Two video antennas at a quadcopter's tail must stand in a V, each 40 degrees out from straight aft and 45 degrees up, on a part of which 2,000 are needed a year. It mounts on two 3.5 mm posts, 8 mm to each side of the centre line, right under a deck; from the midpoint between the posts on the deck's underside, the antennas' axes meet 1.8 mm aft and 7.5 mm down. Each antenna weighs 2.1 g and has a stem of 2.5 mm that starts 9 mm from that point and a cap that starts at 62 mm, with a 1.1 mm coax whose plug is too large for the stem's hole; full thrust loads it with 0.1 N along the stem and knocks pull harder, while two battery leads rise within 3.7 mm of the centre line, from 4 mm ahead of the posts to just behind them. The deck is 1.6 mm thick and cut away between the posts, where leads and antennas rise past it: the gap is 6 mm wide at its front, 4.1 mm ahead of the posts' centres, less a 3.5 mm radius in each corner, 12 mm wide at 2.7 mm behind them, and 15.4 mm wide at the deck's rear end, 4.6 mm behind them.

The antennas will be hit, so the holder should bend and let them spring back: TPU, moulded. A 3 mm yoke grips both posts in 3.25 mm bores and needs no screws. Its front is notched for the battery leads.

Two hexagonal tubes, 5.8 mm across flats, end 34 mm up the axes, with a small block in the crotch between them. Each bore is 2.2 mm for most of its length, so a 2.5 mm stem stretches it and is held by friction. The mouth is eased to 2.6 mm with a lead-in.

The plug can't pass down the bore, so each tube is slit 1.8 mm wide along its underside and the coax is laid in sideways. The same slit lets the tube strip off the blade that forms its bore in the mould.

The slit also weakens the grip. I expect between 1 and 10 N, well over the 0.1 N of flight, but it must be tested.

CAD program (CadQuery, mm):

```python
"""Antenna holder. x to the left, y aft, z up. The midpoint between the posts on the deck's underside is at (0, 89.5, 32.4);
that underside is Z_TOP, while Z_DECK is the foot of the posts."""

from math import cos, radians, sin, tan
import cadquery as cq

PLATE_T, CENTRE_T = 1.6, 1.8
ARM_T = 3
STANDOFF_L = 20
Z_BOTTOM = 6
Z_ARM = Z_BOTTOM + PLATE_T
Z_CENTRE = Z_ARM + ARM_T
Z_DECK = Z_CENTRE + CENTRE_T
Z_TOP = Z_DECK + STANDOFF_L
TAIL_POST = (8, 89.5)
STANDOFF_D = 3.5
POST_GRIP = 0.25
ANTENNA_SPLAY, ANTENNA_RISE, ANTENNA_ORIGIN = 40, 45, (0, 91.3, 24.9)  # where the two axes meet
TUBE_AF = 5.8
TUBE_END = 34
STEM_FROM = 9
YOKE_T, TUBE_HOLE, TUBE_LAND, LAND_END, TUBE_LEAD_IN = 3, 2.6, 2.2, 30, 0.4
TUBE_SLIT = 1.8  # along the underside: the coax is laid in sideways, with its plug on, and the mould's core strips through it
CROTCH_Y, CROTCH_D, CROTCH_H = 96, 5, 3
YOKE_EDGE = [(3.2, 90.6, 2), (4.6, 85.9, 2), (11.7, 85.9, 3.6), (11.7, 91, 2), (2, 99.2, 1.5)]


def pair(x, y):
    """A place and its mirror image across the centre line."""
    return [(x, y), (-x, y)]


def flipped(corners):
    return [(-x, y, r) for x, y, r in reversed(corners)]


def symmetric(half):
    return half + [c for c in flipped(half) if c[0]]


def rounded(corners, workplane):
    """A polygon with a radius at each corner; a radius shrinks where its sides are too short for it."""
    points = [cq.Vector(x, y, 0) for x, y, _ in corners]
    ways = [((points[k - 1] - p).normalized(), (points[(k + 1) % len(points)] - p).normalized()) for k, p in enumerate(points)]
    halves = [a.getAngle(b) / 2 for a, b in ways]
    wanted = [c[2] / tan(h) for c, h in zip(corners, halves)]
    share = [min(1, 0.98 * (p - points[k - 1]).Length / max(wanted[k] + wanted[k - 1], 1e-9)) for k, p in enumerate(points)]
    legs = [w * min(share[k], share[(k + 1) % len(points)]) for k, w in enumerate(wanted)]
    start = points[-1] + ways[-1][1] * legs[-1]
    outline = workplane.moveTo(start.x, start.y)
    for p, (back, on), leg in zip(points, ways, legs):
        a, b = p + back * leg, p + on * leg
        outline = outline.lineTo(a.x, a.y).tangentArcPoint((b.x, b.y), relative=False)
    return outline.close()


POST_BORE = STANDOFF_D - POST_GRIP


def antenna_plane(side):
    """Its z runs up an antenna from the point where the two axes meet; its x is level."""
    splay, rise = radians(ANTENNA_SPLAY), radians(ANTENNA_RISE)
    return cq.Plane(
        origin=ANTENNA_ORIGIN,
        xDir=(cos(splay), -side * sin(splay), 0),
        normal=(side * sin(splay) * cos(rise), cos(splay) * cos(rise), sin(rise)),
    )


def antenna_tube(side):
    return (
        cq.Workplane(antenna_plane(side))
        .polygon(6, TUBE_AF / cos(radians(30)))
        .extrude(TUBE_END)
        .faces(">Z")
        .edges()
        .chamfer(0.4)
    )


def antenna_bore(side):
    bore = (
        cq.Workplane("XZ")
        .polyline([
            (0, STEM_FROM),
            (TUBE_LAND / 2, STEM_FROM),
            (TUBE_LAND / 2, LAND_END),
            (TUBE_HOLE / 2, LAND_END + 1),
            (TUBE_HOLE / 2, TUBE_END - TUBE_LEAD_IN),
            (TUBE_HOLE / 2 + TUBE_LEAD_IN, TUBE_END),
            (0, TUBE_END),
        ])
        .close()
        .revolve(360, (0, 0), (0, 1))
    )
    return cq.Workplane(obj=bore.val().moved(antenna_plane(side).location))


def antenna_slit(side):
    y = -TUBE_SLIT / 3
    wide = (TUBE_SLIT + 0.2) / 2
    narrow = wide - TUBE_AF / tan(radians(89))
    return (
        cq.Workplane(antenna_plane(side))
        .polyline([(-narrow, y), (narrow, y), (wide, y + TUBE_AF), (-wide, y + TUBE_AF)])
        .close()
        .extrude(TUBE_END)
    )


underside = cq.Workplane("XY", origin=(0, 0, Z_TOP - YOKE_T))
below = cq.Workplane("XY").box(300, 300, Z_TOP - YOKE_T, centered=(True, True, False))
yoke = rounded(symmetric(YOKE_EDGE), underside).extrude(YOKE_T)
crotch = (
    cq.Workplane(cq.Plane(origin=(0, CROTCH_Y, Z_TOP), xDir=(0, 1, 0), normal=(0, 0, 1)))
    .polygon(6, CROTCH_D)
    .extrude(CROTCH_H, taper=20)
)
post_holes = (
    cq.Workplane("XY", origin=(0, 0, Z_TOP))
    .pushPoints(pair(*TAIL_POST))
    .circle(POST_BORE / 2)
    .extrude(-YOKE_T)
)

holder = antenna_tube(1).union(antenna_tube(-1)).cut(below).union(yoke).union(crotch).cut(post_holes)
for side in (1, -1):
    holder = holder.cut(antenna_bore(side)).cut(antenna_slit(side))

result = holder
```
